We have a ball bearing in a zinc housing and need something to hold it down against a screw's thrust: 200 N in work and 1,400 N in a stall.

Origin: bearing axis, at the bearing's open face. The outer ring is 22 mm across. Press on it only outside 18 mm; what lies inside turns or is shield. Three M3 tapped bosses stand on a 28 mm circle at 0, 132 and 228 degrees, with tops 0.15 mm below the bearing's face. Their button-head screws have heads 5.7 mm across and 1.65 high.

A gear 24 mm across turns 4.7 mm above the bearing's face, over part of those heads, and its 11 mm hub comes down through the middle. Housing posts 7.3 mm thick stand 16.6 mm from the axis at 97 and 263 degrees. A 5.9 mm boss stands 16.25 mm away at 44 degrees. A sleeve of 49 mm bore surrounds all this, its axis 7.5 mm from the bearing's, toward 0 degrees. Plan for 10,000 a year.

A flat ring with three ears does it, and at this volume a progressive die pierces and blanks it from S700MC sheet. That takes about half as much force again as S355, and the press and punches are chosen for it. It is tumbled and blackened.

The bore is 18.6 mm, so it touches only the outer ring. The 25.4 mm outside passes the boss at 44 degrees, and the ears, 8.4 mm across, pass the posts and, by 0.48 mm, the sleeve.

Height limits the thickness: 2.28 mm of plate and 1.65 mm of head leave 0.77 mm under the gear.

Strength wants all of that. Over its longest span, 25.6 mm between screws, the ring's section is 3.4 × 2.28 mm. Taken as a straight, evenly loaded beam with fixed ends, it sees about 370 MPa in a stall, just over the 355 at which plain S355 yields. The screws also pull 3 mm outside the bearing's edge, which twists the ring: 1,400 N × 3 mm / 2π is 670 N mm, and adds up to 230 MPa. The stiff bearing ring should move the load toward the screws and lower the total of 600 MPa, but not surely below 355, so a ring of S355 could bend in a stall. The sheet is therefore S700MC, which yields at 700 MPa and leaves 100 MPa above that total. These sums are rough, and a stall test must still show that the ring holds. At 200 N the same sums give 85 MPa. Radii of 2.28 mm join ears and ring.

The part in CadQuery (millimetres):

```python
"""Bearing retainer, of S700MC sheet. Clamps the bearing's outer ring into its housing, and takes the screw's thrust"""

from math import cos, hypot, radians, sin
import cadquery as cq

RELIEF_D = 18.6
RETAINER_D, RETAINER_T, EAR_D, EAR_HOLE_D, EAR_CIRCLE, EAR_ANGLES = 25.4, 2.28, 8.4, 3.4, 28, (0, 132, 228)


def polar(r, angle):
    return (r * cos(radians(angle)), r * sin(radians(angle)))


EAR_XY = [polar(EAR_CIRCLE / 2, angle) for angle in EAR_ANGLES]


def retainer_blank():
    """A disc with three ears, before its holes are cut."""
    return (
        cq.Workplane("XY")
        .circle(RETAINER_D / 2)
        .extrude(RETAINER_T)
        .pushPoints(EAR_XY)
        .circle(EAR_D / 2)
        .extrude(RETAINER_T)
        .edges("|Z")
        .filter(lambda corner: abs(hypot(corner.Center().x, corner.Center().y) - RETAINER_D / 2) < 0.01)
        .fillet(RETAINER_T)
    )


retainer = (
    retainer_blank()
    .cut(cq.Workplane("XY").circle(RELIEF_D / 2).extrude(RETAINER_T))
    .cut(cq.Workplane("XY").pushPoints(EAR_XY).circle(EAR_HOLE_D / 2).extrude(RETAINER_T))
)

result = retainer
```
